In a haptic glove, a small air brake stops a finger by clamping a tape, and you are designing the fixed friction face under that tape. It lies on a flat nylon floor inside a chamber of 25 by 12.4 mm with 3 mm corners. The tape is 6 mm wide and 0.5 mm thick, coated, and runs along the chamber's length. Its underside is 1 mm above the floor.

From above, a rubber shoe, 24.4 by 8.4 mm, presses with 53 N. Tape and faces together must hold at least 35 N, shared equally by both sides. The chamber's cap is lowered over the part after it has been fixed. When the brake is off, the tape slides over it at up to 0.4 m/s with hardly any load. The brake is dry and indoors. 1,000 a year.

Each face must hold 17.5 N under 53 N, a friction of 0.33. Bare nylon against a coated tape can't be counted on for that. Nitrile rubber should give about 0.4, or 21 N a face, which has to be tested on the real coating.

The pad is a plain plate of 24 by 11.4 mm with 3 mm corners. That leaves 0.5 mm all round, so the cap drops over it even if it is bonded slightly off its place. It is wider than the tape, which stays on rubber if it wanders. Over 6 by 24 mm the pressure is 53 / 144 = 0.37 MPa, low for rubber.

Its 1 mm thickness fills the space under the tape, which then runs straight. Cut from sheet with a simple die and bonded over its whole underside, it needs no other feature.

CAD program (build123d, mm):

```python
"""Brake pad."""

from build123d import *

BRAKE_L = 27
BRAKE_W = 14.4
BRAKE_WALL = 1
PAD_T = 1
CUT = Mode.SUBTRACT
CHAMBER_L, CHAMBER_W, CHAMBER_R = BRAKE_L - 2 * BRAKE_WALL, BRAKE_W - 2 * BRAKE_WALL, 3
length = CHAMBER_L - 1
width = CHAMBER_W - 1
thickness = PAD_T
radius = CHAMBER_R
holes = ()
d = 0

with BuildPart() as part:
    with BuildSketch():
        RectangleRounded(length, width, radius)
        if holes:
            with Locations(*holes):
                Circle(d / 2, mode=CUT)
    extrude(amount=thickness)

result = part.part
```
